Riggers crane a large printer by four of these.

- Machine mass: up to 650 kg. Count on only two diagonal lugs carrying.
- Sling legs stand at 45° or steeper and lean toward the machine's middle. At worst each lug takes 3.2 kN up, 2.5 kN across its rail and 2.0 kN along it.
- Seat: the top of a welded steel tube, 40 mm wide, with a 3 mm wall and corners rounded to 4 mm. The lug stands flush with the tube's inner side.
- Shackle: 1 t, with an 11 mm pin and a 17 mm jaw.
- Used a few times in the machine's life, and otherwise covered.
- 600 a year.

The larger sideways pull crosses the rail, and so bends the lug about its thin direction. That sets the thickness.

I use 12 mm S235, laser-cut and welded along its 60 mm foot. It enters the 17 mm jaw with 5 mm to spare, which lets the shackle tilt about 10° across the plate. The pull leans further than that, so it acts at the shackle's bow, about 37 mm above the top of the eye and 73 mm up. Bending across the plate is then 2515 N x 73 / 1440 mm³ = 127 MPa. Bending along the rail adds 10 MPa and tension 4 MPa. The total of 141 MPa is 60% of yield, so the lug itself holds.

The rail under it needs a thicker wall than 3 mm. The same pull puts 2515 N x 73 mm = 184 N m into the tube's top wall. Folding along three lines over the 60 mm foot, a 3 mm wall gives way at about 3 x 235 x 60 x 3² / 4 = 95 N m, and the help of the wall beyond the foot leaves no sure margin. So I ask the rail's designer for a 5 mm wall in both rails that carry lugs, and for rivet nuts that grip 5 mm. That wall takes 3 x 235 x 60 x 5² / 4 = 264 N m, 1.4 times what the pull puts in, before the wall beyond the foot helps. The tube stays 40 mm wide, so the lug's shape suits it unchanged. But a 5 mm wall usually comes with corners of 8 mm or more instead of 4 mm, and the lug's inner side then stands over a groove. That groove must be filled with weld along the whole foot, as with an 8 mm corner the lug would otherwise bear on only 4 mm of its 12 mm. No lug may be welded to a rail with a 3 mm wall.

The eye is 22 mm, centred 25 mm above the rail, so the 11 mm pin goes in easily. Above it 14 mm of metal remain, and 19 mm on each side. The upper corners have a 24 mm radius, so no sharp corner meets the shackle or the sling.

It is a flat blank with one hole, and needs no machining.

The part in CadQuery (millimetres):

```python
"""Lifting lug. Its foot lies on y = 0 and y is up; x runs along the rail and z across it."""

import cadquery as cq

LIFTING_LUG = (60, 50, 12)
LIFTING_EYE = 22
LIFTING_EYE_Z = 25

w, h, t = LIFTING_LUG
result = (
    cq.Workplane("XY")
    .box(w, h, t, centered=(True, False, True))
    .edges("|Z and >Y")
    .fillet(0.4 * w)
    .faces(">Z")
    .workplane(origin=(0, LIFTING_EYE_Z, 0))
    .hole(LIFTING_EYE)
)
```
